- Holds the forward-looking pilot camera of a drone and closes the opening round it.
- Camera: a 19 mm cube of 9 g, with an 8 mm lens barrel at the centre of its front face, standing out 8 mm. It goes in from behind.
- Wall behind: a flat face with an opening of 38 × 26 mm, 8 mm deep, centred on the lens axis.
- Plates above and below the wall are 36.2 mm apart, midway about the same axis, and reach 1 mm in front of the wall's face.
- Camera to nose and nose to wall are set in silicone, which can be cut to free them.
- Rain, sun and knocks from handling. The lens must not be the first thing to touch.
- Thirty a year, so no mould.

The camera weighs almost nothing, so the piece is shaped by fit and protection. I print it in PA12 powder: the outside has sloping facets and the back has a square pocket, and both come in one go.

A rim of 46 × 33 mm covers the opening by 4 mm at each side and 3.5 mm above and below. It leaves 1.6 mm to each plate. Behind it a tenon of 37.5 × 25.5 mm, 6 mm deep, centres the piece in the wall with 0.25 mm of play.

The camera sits in a 19.5 mm square pocket in that tenon, with its front face against the rim. The lens passes through an 8.6 mm hole. The nose stands 9 mm forward and the barrel only 8 mm, so the nylon takes a knock first.

Neither fit grips by itself. Silicone round the camera in its pocket, and round the tenon and under the rim, holds both and keeps the rain out.

The front is a faceted block that narrows from 42 mm at the bottom to 4 mm at the top.

The model, in CadQuery:

```python
"""Nose bezel. A faceted nose that carries the pilot's camera; z points forward."""

import cadquery as cq

BEZEL_W = 46
BEZEL_H = 33
BEZEL_PROUD = 9
BEZEL_DEEP = 6
CAMERA = 19
LENS_D = 8

LOW = (True, True, False)

w, h = BEZEL_W / 2, BEZEL_H / 2

nose = (
    cq.Workplane("XY")
    .workplane(offset=1.5)
    .rect(BEZEL_W, BEZEL_H)
    .workplane(offset=BEZEL_PROUD - 1.5)
    .polyline([(2 - w, 1 - h), (w - 2, 1 - h), (2, h - 1), (-2, h - 1)])
    .close()
    .loft(ruled=True)
)

bezel = (
    cq.Workplane("XY")
    .box(BEZEL_W, BEZEL_H, 1.5, centered=LOW)
    .union(nose)
    .union(cq.Workplane("XY").rect(BEZEL_W - 8.5, BEZEL_H - 7.5).extrude(-BEZEL_DEEP))
    .cut(cq.Workplane("XY").rect(CAMERA + 0.5, CAMERA + 0.5).extrude(-BEZEL_DEEP))
    .cut(cq.Workplane("XY").circle(LENS_D / 2 + 0.3).extrude(BEZEL_PROUD))
)

result = bezel
```
